- This piece is the near bearing journal of a palm-sized rolling toy, and also the hub that people see on the wheel's side.
- Datum: z = 0 is the inner face of the arm's bar. The wheel's axis is Z.
- It sits on the arm's stub, an octagon 4.5 mm across flats up to z = 5.4 and tapered from there to z = 6.2, with a 0.3 mm blend at its foot. It must not turn on the stub. The key beyond the stub, which stays within the same octagon, has to pass through first.
- The counterweight's face closes the space at z = 6.2.
- The wheel, in PETG, turns round it: side face at z = 2.6, 45 degree countersink from 9.6 mm down to a 6.8 mm bore, bore from z = 4.0 to 5.6. The wheel can shift 0.2 mm either way.
- Friction drags the toy's head over, so the running radius should be small.
- Load: about 5 N across the axis at worst. Dry, some dust, no oil.
- Yearly need: 100.

Friction torque grows with the journal's radius, so I work outward from the stub. An octagonal hole 4.7 mm across flats gives 0.1 mm a side and measures 5.1 mm over its corners. A journal of 6.4 mm leaves about 0.65 mm of wall there, enough for 5 N, and runs with 0.2 mm a side in the bore.

The visible end is a boss, 9 mm across and 2.2 mm high. A 45 degree cone leads from it to the journal and follows the countersink with 0.7 mm along the axis, more than the wheel can shift. The boss thus covers the running gap without rubbing.

The pin is 6.2 mm long and fills the space between bar and counterweight, so it needs no fastening. It is printed in PLA, upright on the boss, which makes the journal round and lets every step build without support. A 0.4 mm lead-in at the boss end clears the blend at the stub's foot.

The part in OpenSCAD (millimetres):

```openscad
// Axle pin. The boss and the near journal, held between bar and weight on the arm's stub. The axis is Z, the boss lies on z = 0.

$fn = 96;

LEAD_IN = 0.4;  // on the stub's hole, at the boss end
HALF_W = 13.6;  // from the wheel's middle to its side face
ROOM_W = 22;
JOURNAL_D = 6.4;
BORE_D = 6.8;
BORE_SINK = 1.4;  // sets the running gap back from the wheel's side, behind the boss
WEIGHT_GAP = 1;  // all round the weight
WEIGHT_W = ROOM_W - 2 * WEIGHT_GAP;
BOSS_D = 9;
BOSS_PROUD = 2.6;
BOSS_GAP = 0.7;  // along the axis, from its cone to the bore's countersink
PIN_LEAD_IN = 0.3;
BOSS_END = HALF_W + BOSS_PROUD;
PIN_L = BOSS_END - WEIGHT_W / 2;
ARM_W = 4.5;
FORK_PLAY = 0.1;  // a side, between the stub and its hole

eps = 0.01;

boss_r = BOSS_D / 2;
journal_r = JOURNAL_D / 2;
boss_h = BOSS_PROUD + BORE_D / 2 + BORE_SINK - boss_r - BOSS_GAP;
hole_w = ARM_W + 2 * FORK_PLAY;

// An octagonal prism or taper, by its widths across flats at the bottom and the top.
module octagon(h, across1, across2) {
    rotate([0, 0, 22.5])
        cylinder(h = h, d1 = across1 / cos(22.5), d2 = across2 / cos(22.5), $fn = 8);
}

difference() {
    // Boss; behind it a cone and the journal
    rotate_extrude()
        polygon([
            [0, 0], [boss_r, 0], [boss_r, boss_h], [journal_r, boss_h + boss_r - journal_r],
            [journal_r, PIN_L - PIN_LEAD_IN], [journal_r - PIN_LEAD_IN, PIN_L], [0, PIN_L]
        ]);

    // Hole for the stub
    translate([0, 0, -eps])
        octagon(PIN_L + 2 * eps, hole_w, hole_w);
    translate([0, 0, -eps])
        octagon(LEAD_IN + 2 * eps, hole_w + 2 * (LEAD_IN + eps), hole_w - 2 * eps);
}
```
